Gears between a robot's front and rear wheels run on axles that stand still, 120 of them a year, and these axles also hold two rails in line with each other. Taking the inner rail's motor side as zero, that rail fills 0 to 3 mm and the outer one 46 to 50 mm, each with a reamed 6 mm hole; the gear has an 8 mm bore, is 10.5 mm long and must start at 17 mm, with a collar of 8.1 mm bore behind it. At peak torque the two neighbouring gears push the axle sideways with 52 N at 23 mm.

The axle locates two rails and one gear, so it is a row of concentric steps, turned from free-cutting steel and zinc-plated.

A 5.97 mm spigot at each end enters a reamed hole with 0.03 mm of play. Each spigot is 0.3 mm shorter than its rail is thick. An M4 screw in the end therefore pulls the rail hard against the shoulder, and the axle becomes a spacer that fixes the 43 mm between the rails. The threads are 9 mm deep, so the screw also holds in the thicker steel behind the spigot.

An 11 mm shoulder, 13.9 mm long, ends 0.1 mm short of the gear's place and gives it end play. The journal is 7.9 mm, for 0.1 mm of play in the gear, and also passes the collar.

The bending moment is 52 × 20 × 23 / 43 = 0.56 N m. On the journal's 48 mm³ this is 12 MPa, so stiffness and strength are ample.

The model, in build123d:

```python
"""Idler axle. Stands still, its spigots in the reamed holes of both rails: the three axles of a side hold the rails' bearings in line.

z runs outward from the axle's inner end, which lies 0.3 mm outward of the inner rail's motor side. GEAR_X, RAIL_X and INNER_X are measured from the robot's middle.
"""

from build123d import *

CUT = Mode.SUBTRACT
UP = (0, 0, 1)
DOWN = (0, 0, -1)
PITCH = {1.6: 0.35, 2: 0.4, 2.5: 0.45, 3: 0.5, 4: 0.7}
LEAD_IN = 0.4
GEAR_X = 98
AXLE_D = 7.9
AXLE_SHOULDER_D = 11
AXLE_SPIGOT_D = 5.97
AXLE_SHORT = 0.3
AXLE_THREAD = 9
END_PLAY = 0.1
RAIL_X = 131
RAIL_T = 4
INNER_X = 81
INNER_T = 3


def rod(d, start, way, length, mode=Mode.ADD):
    with Locations(Plane(start, z_dir=way)):
        Cylinder(d / 2, length, align=(Align.CENTER, Align.CENTER, Align.MIN), mode=mode)


def cone(d0, d1, start, way, length, mode=CUT):
    with Locations(Plane(start, z_dir=way)):
        Cone(d0 / 2, d1 / 2, length, align=(Align.CENTER, Align.CENTER, Align.MIN), mode=mode)


def tapped_hole(d, start, way, depth):
    """Blind thread, with the tap drill two pitches deeper and its point."""
    core, deep = d - PITCH[d], depth + 2 * PITCH[d]
    rod(d, start, way, depth, CUT)
    rod(core, start, way, deep, CUT)
    cone(core, 0, Vector(start) + Vector(way) * deep, way, 0.3 * core)


def outline(points, plane=Plane.XY):
    with BuildSketch(plane) as sketch:
        Polygon(*points, align=None)
    return sketch.sketch


def stepped(*steps, start=0, edge=LEAD_IN):
    """Radius and height along a turned piece, from its steps (diameter, length), both ends chamfered."""
    points, z = [], start
    for d, length in steps:
        points += [(d / 2, z), (d / 2, z + length)]
        z += length
    (first, _), (last, _) = points[0], points[-1]
    return [(first - edge, start), (first, start + edge), *points[1:-1], (last, z - edge), (last - edge, z)]


def turned(profile, bore=0, edge=LEAD_IN):
    """Revolves a profile about z, round a bore with a lead-in at each mouth."""
    low, high, r = profile[0][1], profile[-1][1], bore / 2
    inside = [(r + edge, high), (r, high - edge), (r, low + edge), (r + edge, low)] if bore else [(0, high), (0, low)]
    revolve(outline([*profile, *inside], Plane.XZ), Axis.Z)


AXLE_L = RAIL_X - INNER_X - 2 * AXLE_SHORT
IDLER_AXLE = stepped((AXLE_SPIGOT_D, INNER_T - AXLE_SHORT), (AXLE_SHOULDER_D, GEAR_X - END_PLAY - INNER_X - INNER_T), (AXLE_D, RAIL_X - RAIL_T - GEAR_X + END_PLAY), (AXLE_SPIGOT_D, RAIL_T - AXLE_SHORT))

with BuildPart() as part:
    turned(IDLER_AXLE)
    tapped_hole(4, (0, 0, 0), UP, AXLE_THREAD)
    tapped_hole(4, (0, 0, AXLE_L), DOWN, AXLE_THREAD)

result = part.part
```
